- Presses a rocking copper contact onto a busbar: about 50 N once the bar has lifted it 1.2 mm, and some 20 N before.
- Datum: height forward from the bar plane; z from the bar's upper edge.
- Contact: a hollow of 2 mm radius across its 11 mm width, bottom at height 0.6 and z −3.5 before the lift. Below it the front face rises at 15° to a corner at height 4 and z −16.5. The contact rocks about its tail's end, at height 2 and z 14.
- Housing: pocket 11.8 wide, reaching down to z −21.4. Two ledges, one at each side, widen the room beneath them to 15.6; their undersides lie at height 11.3, slope 10°, and span z −5.4 to −1.8.
- Way in: from the front, between z −1.8 and 2.2, then down under the ledges.
- A cover closes the pocket at height 15 and may carry no spring load.
- Warm copper nearby, years under load. 60,000 a year.

The force must stay up for years beside warm copper, so the spring is stainless 301 strip, not plastic or brass. A hairpin suits the room: it is long along the bar's width and only 13 mm or so high.

One leg ends in two ears, 14.8 mm across and 3.4 mm long, which hook under the ledges; the other ends in the contact's hollow. The ears are centred over the hollow, so both forces lie on one line and nothing tips while the rear leg is clear of the contact.

That sets the bend and the rear slope. The contact's corner at z −16.5 rocks forward 1.2 × 30.5 / 17.5 = 2.1 mm, while the leg hardly moves there. At 26° the leg stands 0.6 + 13 × tan 26° − 4 = 2.9 mm in front of the corner, which leaves some 0.8 mm. A rounder bend of 3.2 mm inner radius, with the rear leg at 21°, leaves only 1.6 mm to start with: they meet after some 0.9 mm of lift, and the ears then tip on the ledges.

With strip 11 × 0.8 mm and the bend 16.3 mm from the line of the forces, 50 N gives 50 × 16.3 / (11 × 0.8² / 6) = 695 MPa, which hard 301 stands. The inner bend radius is 2.4 mm, only three thicknesses, so the bend's line must lie across the rolling direction, and it needs a trial for cracks. The rate is estimated at 23 N/mm: formed to give 22 N fitted, the spring gives 22 + 1.2 × 23 = 50 N on the bar, to be tested.

It is notched, sheared and formed on a multi-slide, wider open than it sits.

The model, in FreeCAD:

```python
"""Contact spring."""

import math
import FreeCAD as App
import Part
from FreeCAD import Vector

PLAY = 0.2
CONTACT_W = 11
CONTACT_T = 2
CONTACT_LIFT = 1.2
CREST_H = -CONTACT_LIFT - PLAY
CREST_Z = -3.5
LEAF_T = 0.8
LEAF_R = 2.4
LEAF_H = 10.73
LEAF_SLOPES = (10, 26)  # the rear leg clears the contact's corner as it rocks
EAR_X = 7.4
EAR = 3.4
LEAF_OUT, (FRONT_SLOPE, REAR_SLOPE) = LEAF_R + LEAF_T, map(math.radians, LEAF_SLOPES)
LEAF_REAR = (LEAF_H - LEAF_OUT * math.cos(REAR_SLOPE) - CREST_H - CONTACT_T) / math.sin(REAR_SLOPE)
LEAF_Z = CREST_Z - LEAF_REAR * math.cos(REAR_SLOPE) + LEAF_OUT * math.sin(REAR_SLOPE)
EAR_Z = CREST_Z + EAR / 2
LEAF_FRONT = (EAR_Z - LEAF_Z - LEAF_OUT * math.sin(FRONT_SLOPE)) / math.cos(FRONT_SLOPE)
EAR_H = LEAF_H + LEAF_OUT * math.cos(FRONT_SLOPE) - LEAF_FRONT * math.sin(FRONT_SLOPE)


def side(h, z, x=0):  # for profiles in (height, z)
    return Vector(x, -h, z)


def leaf_point(radius, angle):
    """Point around the bend's centre, on one side of the leaf."""
    return side(LEAF_H + radius * math.cos(angle), LEAF_Z + radius * math.sin(angle), -CONTACT_W / 2)


# The bend runs from the front leg, under its centre, to the rear leg
bend_start = FRONT_SLOPE
bend_end = REAR_SLOPE - math.pi
bend_mid = (bend_start + bend_end) / 2

front_out = side(EAR_H, EAR_Z, -CONTACT_W / 2)
front_in = front_out - side(math.cos(FRONT_SLOPE), math.sin(FRONT_SLOPE)) * LEAF_T
rear_out = side(CREST_H + CONTACT_T, CREST_Z, -CONTACT_W / 2)
rear_in = rear_out + side(math.cos(REAR_SLOPE), math.sin(REAR_SLOPE)) * LEAF_T

out_start, out_mid, out_end = [leaf_point(LEAF_OUT, a) for a in (bend_start, bend_mid, bend_end)]
in_start, in_mid, in_end = [leaf_point(LEAF_R, a) for a in (bend_start, bend_mid, bend_end)]

profile = Part.Wire([
    Part.LineSegment(front_out, out_start).toShape(),
    Part.Arc(out_start, out_mid, out_end).toShape(),
    Part.LineSegment(out_end, rear_out).toShape(),
    Part.LineSegment(rear_out, rear_in).toShape(),
    Part.LineSegment(rear_in, in_end).toShape(),
    Part.Arc(in_end, in_mid, in_start).toShape(),
    Part.LineSegment(in_start, front_in).toShape(),
    Part.LineSegment(front_in, front_out).toShape(),
])
leaf = Part.Face(profile).extrude(Vector(CONTACT_W, 0, 0))

# Ears at the top of the front leg
leg_out = side(EAR_H, EAR_Z, -EAR_X)
leg_in = leg_out - side(math.cos(FRONT_SLOPE), math.sin(FRONT_SLOPE)) * LEAF_T
down = side(math.sin(FRONT_SLOPE), -math.cos(FRONT_SLOPE)) * EAR
leg = Part.Face(Part.makePolygon([leg_out, leg_out + down, leg_in + down, leg_in, leg_out]))
ears = leg.extrude(Vector(2 * EAR_X, 0, 0))

result = leaf.fuse(ears).removeSplitter()
Part.show(result)
```
